A feed tray stands on a single upright plate, 60 mm wide and 6 mm thick, welded across the top of a horizontal barrel 100 mm in diameter. The plate is too limber fore and aft, and needs a stiffener behind it. Measure from where the plate's back face meets the top of the barrel. The plate rises 200 mm, and the tray's floor is 8 mm higher. A flange crosses the barrel 58 mm behind. Bolt heads, 10 mm across flats, sit on the plate's back at 138 and 183 mm height, 18 mm to each side of the middle. A hand may press on the tray with 200 N at its front edge, 132 mm ahead of the datum. A petrol engine shakes the machine at 30 and 60 Hz. The yearly need is 100.

Fore and aft, the 60 × 6 mm plate has a second moment of area of only 1,080 mm⁴. A rib on edge, 10 mm thick and 40 mm deep at the barrel, has 53,000 mm⁴ by itself, so it sets the stiffness.

The rib tapers from 40 mm at the foot to 10 mm at the top, because the shaking bends the post most at its foot. The 40 mm foot stops 18 mm short of the flange, which leaves access for welding. At 200 mm high, the rib supports the plate over its whole length and stays under the tray.

The hand's load bends the post equally up to the lower bolts, where the rib is 19.3 mm deep. There 200 N × 142 mm gives about 46 MPa, counting the rib alone.

It stands on the middle line, 13 mm from the bolts' centres, so the heads stay free. The rib is laser cut from S235 with four straight edges, and welded to plate and barrel.

CAD program (FreeCAD, mm):

```python
"""Post rib. Stands on the barrel behind the tray post, and keeps the tray from swaying with the engine's firing.

Drawn lying on its side: x runs back from the plate, y up from the top of the barrel, and the middle line is at z = 5.
"""

import FreeCAD as App
import Part
from FreeCAD import Vector

HEAVY = 10
TOP_Z = 312
AXIS_Z = TOP_Z + 80  # height of the barrel's axis
BARREL_D = 100
TRAY_Z = 650
TRAY_POST_H = TRAY_Z - AXIS_Z - 8
POST_RIB_FOOT, POST_RIB_TIP = 40, 10

height = TRAY_POST_H - BARREL_D / 2
outline = Part.makePolygon([
    Vector(0, 0, 0),
    Vector(POST_RIB_FOOT, 0, 0),
    Vector(POST_RIB_TIP, height, 0),
    Vector(0, height, 0),
    Vector(0, 0, 0),
])
rib = Part.Face(outline).extrude(Vector(0, 0, HEAVY))

result = rib
Part.show(result)
```
